Hirers of a window-washing drone change its spray nozzle, and the far end of the spray pipe needs a fitting to receive it. Measure forward from the fitting's rear end.

- The pipe is 304 stainless, 14 mm outside with a 1.5 mm wall, and enters 10 mm deep.
- The nozzle has an R1/4 taper thread, 9 mm long, put in with sealant. It seats at 30 mm.
- Water at up to 200 bar, 15 l/min; jet recoil is 36 N, straight back.
- A second spanner must hold the fitting, so that changing a nozzle doesn't twist the pipe.
- It sits more than a metre ahead of the aircraft's centre, so every gram counts.
- Detergent, and knocks against window frames.
- We need 200 a year.

A permanent, pressure-tight joint to a stainless pipe means a weld, and so 304 again. The piece is turned from 19 mm hexagon bar, which brings its own spanner flats.

The rear 12 mm is turned down to 18 mm, with a socket 14.1 mm across and 10 mm deep. That leaves a collar about 2 mm thick, near the pipe's wall, so both melt evenly, and it removes weight. The pipe stops on the shoulder round a 5 mm bore.

The front 18 mm keeps its hexagon. It is tapped G1/4 for 11 mm, with the drill going 14 mm deep, so the 9 mm nozzle thread doesn't bottom. Across the flats 2.9 mm of wall remains outside the thread. At 200 bar the hoop stress there is 20 × 13.16 / (2 × 2.92) = 45 MPa, about a fifth of yield. The taper thread seals with its sealant, so no wide sealing face is needed.

The model, in build123d:

```python
"""Nozzle holder."""

import math
from build123d import *

def tan(angle):
    return math.tan(math.radians(angle))


TAP_DRILL = {2.5: 2.05, 3: 2.5, 4: 3.3, 13.16: 11.8, 20.96: 19.1}
G14 = 13.16
LEAD_IN = 0.5
PORT_TAP = (11, 14)
PIPE_D = 14
HOLDER_AF = 19
FITTING_SOCKET = 10
HOLDER_L = 30
HOLDER_OUTSIDE = [(PIPE_D / 2 + 2 - LEAD_IN, 0), (PIPE_D / 2 + 2, LEAD_IN), (PIPE_D / 2 + 2, 12), (HOLDER_AF / 2 + 2, 12), (HOLDER_AF / 2 + 2, HOLDER_L)]
FITTING_BORE, PIPE_SEAT_D = 5, PIPE_D + 0.1
UP = (Align.CENTER, Align.CENTER, Align.MIN)
Z = Vector(0, 0, 1)


def outline(points, plane=Plane.XY, radius=0):
    with BuildSketch(plane) as shape:
        Polygon(*points, align=None)
        if radius:
            fillet(shape.vertices(), radius)
    return shape.sketch


def half_section(outside, inside=None, plane=Plane.XZ):
    inside = inside or [(0, outside[0][1]), (0, outside[-1][1])]
    return outline(outside + inside[::-1], plane)


def rod(at, along, d, length, mode=Mode.ADD):
    with Locations(Plane(at, z_dir=along)):
        Cylinder(d / 2, length, align=UP, mode=mode)


def hole(at, along, d, depth):
    rod(at, along, d, depth, Mode.SUBTRACT)


def drilled(at, along, d, depth):
    hole(at, along, d, depth)
    with Locations(Plane(Vector(at) + Vector(along) * depth, z_dir=along)):
        Cone(d / 2, 0, d / 2 * tan(20), align=UP, mode=Mode.SUBTRACT)


def tapped(at, along, d, thread, depth):
    drilled(at, along, TAP_DRILL[d], depth)
    hole(at, along, d, thread)


def hexagon_fitting(across, outside, inside):
    with BuildPart() as fitting:
        revolve(half_section(outside, inside), Axis.Z)
        with BuildSketch():
            RegularPolygon(across / 2, 6, major_radius=False)
        extrude(amount=HOLDER_L, both=True, mode=Mode.INTERSECT)
    return fitting.part


with BuildPart() as holder:
    add(hexagon_fitting(HOLDER_AF, HOLDER_OUTSIDE, [(PIPE_SEAT_D / 2, 0), (PIPE_SEAT_D / 2, FITTING_SOCKET), (FITTING_BORE / 2, FITTING_SOCKET), (FITTING_BORE / 2, HOLDER_L)]))
    tapped((0, 0, HOLDER_L), -Z, G14, *PORT_TAP)

result = holder.part
```
